The rover's camera mast folds about a slanted hinge. This block links the hinge's drive to the pan joint above. Datum: the point where the hinge axis crosses the upright pan axis. The hinge axis rises from there, 54.7° off vertical; call its compass direction 0° and count anticlockwise from above.

- Hinge drive: face 38 mm up the hinge axis, looking up it, with 30 mm pilot, four M4 threads on a 38 mm circle and a dowel at 19 mm radius, uphill, midway between two of them. Its 26 mm motor runs 78 mm further up. Below the face a 76 mm hub turns.
- A 170 mm ring is screwed on square to the axis, 17 mm below that face, with three M4 on a 92 mm circle, one of them straight downhill.
- An 8 mm stop pin, 52 mm from the axis on the uphill side, needs a firm hold.
- Pan joint: level seat 87.5 mm up, 40 mm pilot, four M4 at 43 mm radius, at ±30° and ±100°.
- A cable junction, upright, faces 45°: two M3, 50 mm apart.

The drive peaks at 30 N m. Two a year.

Everything here hangs on the angle between two axes, so I cut both seats in one solid piece instead of joining two. It is sawn from 110 mm round 6061-T6 bar and turned to 104 mm. Top, pilot and flat are milled square; the hinge's face and bores are cut with the bar on an angle plate.

The bar's centre is offset 8 mm toward the hinge's lean. Centred, the hub's bore would break out of its side; now at least 3.9 mm of wall is left there. All four pan screws still keep at least 4.9 mm of metal outside them.

From the sloping face, a 78 mm bore 17 mm deep gives the turning hub 1 mm all round. It ends in a 10 mm web that the drive is screwed and dowelled to. Beyond the web a 47 mm bore leads the motor and the screwdriver out through the side.

The stop pin is pressed into a hole 21.5 mm deep. At 30 N m it takes about 580 N. The junction sits on a flat 64 mm high, cut 2.5 mm into the bar.

The model, in CadQuery:

```python
"""Mast knuckle. Origin where the hinge's axis meets the pan axis."""

import math
import cadquery as cq

PITCH = {2.5: 0.45, 3: 0.5, 4: 0.7, 5: 0.8, 6: 1.0}  # ISO coarse threads
CLEAR = {2.5: 2.9, 3: 3.4, 4: 4.5, 5: 5.5, 6: 6.6}  # ISO 273 clearance holes
LEAD = 0.5  # lead-in chamfer
TIGHT = 0.01  # the stop pin's hole is twice this under size, for a press fit


def sind(a):
    return math.sin(math.radians(a))


def cosd(a):
    return math.cos(math.radians(a))


def polar(r, a):
    return (r * cosd(a), r * sind(a))


def circle_of(d, count, start=0):
    return [polar(d / 2, start + 360 * k / count) for k in range(count)]


SLEEVE_PILOT = 30
SLEEVE_PCD = 38
HUB_D = 76
SLEEVE_SCREWS = circle_of(SLEEVE_PCD, 4, 45)
DOWEL_D = 4
DOWEL_SLIP = 4.05
DOWEL_OUT = 4
SLEEVE_DOWEL = (SLEEVE_PCD / 2, 0)
BOX_ROOM = 47
JUNCTION_PITCH = 50
FOLD_Z = 572.5
FOLD_MOUNT = 38
FOLD_AXIS = cq.Vector(math.sqrt(2), 0, 1).normalized()
FOLD_DISC = (52, 60)
FOLD_RING = (17, 22)
FOLD_RING_SCREWS = circle_of(92, 3, 60)
FOLD_PIN_R = 52
FOLD_PIN_D = 8
FOLD_PIN_L = 60
FOLD_SLOT_T = 5
FOLD_PIN_FOOT = FOLD_DISC[0] + FOLD_SLOT_T - 0.5 - FOLD_PIN_L
KNUCKLE_D, KNUCKLE_OFFSET, KNUCKLE_Z, KNUCKLE_WEB = 104, 8, 535, 10
KNUCKLE_FLAT, KNUCKLE_FLAT_H = 49.5, 64  # for the mast's junction
PAN_Z = 660
PAN_PILOT = 40
PAN_POST_SCREWS = [polar(43, a) for a in (15, 75, 145, -55)]


def tap(body, plane, spots, m, reach):
    """Blind threads for screws that reach so far in."""
    thread = math.ceil(2 * (reach + 1.5 * PITCH[m]) + 0.2) / 2
    return (
        body.copyWorkplane(plane).pushPoints(spots).hole(m, thread)
        .copyWorkplane(plane).pushPoints(spots).hole(m - PITCH[m], thread + 2 * PITCH[m])
    )


# The hinge's cartridge: z down its axis, x uphill.
mount = cq.Workplane(
    cq.Plane(origin=FOLD_AXIS * FOLD_MOUNT, xDir=(-1, 0, math.sqrt(2)), normal=FOLD_AXIS * -1)
)
face = mount.workplane(offset=FOLD_RING[0])
back = mount.workplane(offset=-KNUCKLE_WEB)

# Upright on the flat at the knuckle's back.
flat_x, flat_y = polar(KNUCKLE_FLAT, 45)
flat = cq.Workplane(
    cq.Plane(
        origin=(KNUCKLE_OFFSET + flat_x, flat_y, PAN_Z - FOLD_Z - KNUCKLE_FLAT_H / 2),
        xDir=(0, 0, 1),
        normal=(1, 1, 0),
    )
)
top = cq.Workplane(cq.Plane(origin=(0, 0, PAN_Z - FOLD_Z), xDir=(1, -1, 0), normal=(0, 0, 1)))

knuckle = (
    cq.Workplane("XY", origin=(KNUCKLE_OFFSET, 0, KNUCKLE_Z - FOLD_Z))
    .circle(KNUCKLE_D / 2)
    .extrude(PAN_Z - KNUCKLE_Z)
)

# The hinge's side
knuckle = (
    knuckle.copyWorkplane(face).rect(3 * KNUCKLE_D, 3 * KNUCKLE_D).cutBlind(2 * KNUCKLE_D)
    .copyWorkplane(face).hole(HUB_D + 2, FOLD_RING[0])
    .copyWorkplane(mount).cskHole(SLEEVE_PILOT, SLEEVE_PILOT + 2 * LEAD, 90, KNUCKLE_WEB)
    .copyWorkplane(back).hole(BOX_ROOM, KNUCKLE_D)
    .copyWorkplane(mount).pushPoints(SLEEVE_SCREWS).hole(CLEAR[4], KNUCKLE_WEB)
    # Reamed, for a dowel that reaches so far in.
    .copyWorkplane(mount).pushPoints([SLEEVE_DOWEL])
    .cskHole(DOWEL_SLIP, DOWEL_D + 0.6, 90, DOWEL_OUT + 1.5)
)
knuckle = tap(knuckle, face, FOLD_RING_SCREWS, 4, 7)
pin_hole = FOLD_PIN_D - 2 * TIGHT
knuckle = (
    knuckle.copyWorkplane(face)
    .pushPoints([(FOLD_PIN_R, 0)])
    .cskHole(pin_hole, pin_hole + 2 * LEAD, 90, FOLD_RING[0] - FOLD_PIN_FOOT + 1)
)

# The mast's junction
knuckle = knuckle.copyWorkplane(flat).rect(KNUCKLE_FLAT_H, KNUCKLE_D).cutBlind(KNUCKLE_WEB)
knuckle = tap(knuckle, flat, circle_of(JUNCTION_PITCH, 2), 3, 5)

# The pan's seat
knuckle = (
    knuckle.copyWorkplane(top)
    .hole(PAN_PILOT, 14)
    .faces(">Z")
    .edges("%CIRCLE")
    .edges(cq.selectors.RadiusNthSelector(0))
    .chamfer(LEAD)
)
knuckle = tap(knuckle, top, PAN_POST_SCREWS, 4, 8)

result = knuckle
```
